The bridge of our pipetting robot has two side plates that reach 650 mm forward of a rear beam. This part joins their front ends and steadies the front ends of two lead screws.

Take X to the right from the left plate's outer face and Z up from the plates' lower edges.

- The side plates are 8 mm thick and 153 mm high, at X 0 to 8 and 125 to 133. Their ends are flush, with M4 threads at X 4 and 129, Z 32, 87 and 141.
- The screws' axes are at X -14 and 77, Z 173. Each ends in a 5 mm journal, which runs in a bronze bush 9 mm outside and 8 mm long. Motors at the rear take the thrust.
- In front of the plates' ends, 30 mm are free.

When tips are pressed on, up to 110 N must pass from the right plate to the left. The part travels with the bridge, at its far end, so keep it light. Yearly need: 200.

Two plates that share a load need a stiff link at their free ends. The nose is a flat frame, laser-cut from 8 mm 6061-T6, with the bush seats reamed afterwards. The thickness equals the bushes' length, so they are held over all of it.

An opening of 90 x 120 mm saves 0.23 kg at the end of the cantilever. The strip below it is 20 mm high. Even if this strip alone passed on the 110 N, it would see 110 x 107 / (8 x 20² / 6) = 22 MPa at the opening's right edge, 107 mm from the left plate's middle.

The top rises to Z 186, above the plates, because the screws run there. At the left it also reaches out to X -26, which leaves 12 mm beside the outer screw's axis; a 45 degree edge leads back to the side plate.

Six countersunk M4 screws hold it. They sit in the middle of 8 mm plates, so most countersinks run about 0.5 mm over the nose's edge, which does no harm.

CAD program (FreeCAD, mm):

```python
"""Bridge nose. The brief's X 0 lies at x -44 here, and its Z 0 at z 585; the side plates end at y -322, and the front faces -y."""

import FreeCAD as App
import Part
from FreeCAD import Vector

Y = Vector(0, 1, 0)
CLEAR = {2: 2.4, 2.5: 2.9, 3: 3.4, 4: 4.5, 5: 5.5, 6: 6.6}
TIGHT = -0.03
PLATE_T = 8
LEFT_X = -44
RIGHT_X = 81
BRIDGE_Z = 585
BRIDGE_FRONT = -322
HEEL_X = (-80, RIGHT_X + PLATE_T)
BRIDGE_BOLTS = [(x + PLATE_T / 2, z) for x in (LEFT_X, RIGHT_X) for z in (617, 672, 726)]
Y_SCREW_Z = 758
Y_SCREWS_X = (-58, 33)


def on_y(y, points):
    return [Vector(x, y, z) for x, z in points]


def prism(span, corners):
    """An outline extruded along y; a third number rounds that corner."""
    points = on_y(span[0], [c[:2] for c in corners])
    outline = Part.Face(Part.makePolygon(points + points[:1]))
    solid = outline.extrude(Y * (span[1] - span[0]))
    for x, z, radius in (c for c in corners if len(c) == 3):
        middle = Vector(x, (span[0] + span[1]) / 2, z)
        edges = [e for e in solid.Edges if e.CenterOfMass.distanceToPoint(middle) < 0.001]
        solid = solid.makeFillet(radius, edges)
    return solid


def rounded(centre, length, width, radius):
    return [(centre[0] + a * length / 2, centre[1] + b * width / 2, radius) for a, b in ((-1, -1), (1, -1), (1, 1), (-1, 1))]


def rounds(points, way, d, length):
    """Cylinders that start on a face whose normal is way, and run into it."""
    return [Part.makeCylinder(d / 2, length, p, way * -1) for p in points]


def drill(points, way, d, depth, sink=0):
    """A plain hole, countersunk to the diameter sink if given."""
    tools = rounds(points, way, d, depth)
    if sink:
        tools += [Part.makeCone(sink / 2, d / 2, (sink - d) / 2, p, way * -1) for p in points]
    return tools


def ream(points, way, d, depth):
    return rounds(points, way, d, depth)


def sunk(points, way, d, depth):
    return drill(points, way, CLEAR[d], depth, sink=2.24 * d + 0.1)  # for ISO 10642


front = BRIDGE_FRONT - PLATE_T
nose = prism((front, BRIDGE_FRONT), [(LEFT_X, BRIDGE_Z), (HEEL_X[1], BRIDGE_Z), (HEEL_X[1], Y_SCREW_Z + 13, 6), (-70, Y_SCREW_Z + 13, 6), (-70, 740), (LEFT_X, 714)])
nose = nose.cut(prism((front, BRIDGE_FRONT), rounded((22, 665), 90, 120, 12)))
for tool in sunk(on_y(front, BRIDGE_BOLTS), -Y, 4, PLATE_T):
    nose = nose.cut(tool)
for tool in ream(on_y(front, [(x, Y_SCREW_Z) for x in Y_SCREWS_X]), -Y, 9 + TIGHT, PLATE_T):
    nose = nose.cut(tool)

result = nose.removeSplitter()
Part.show(result)
```
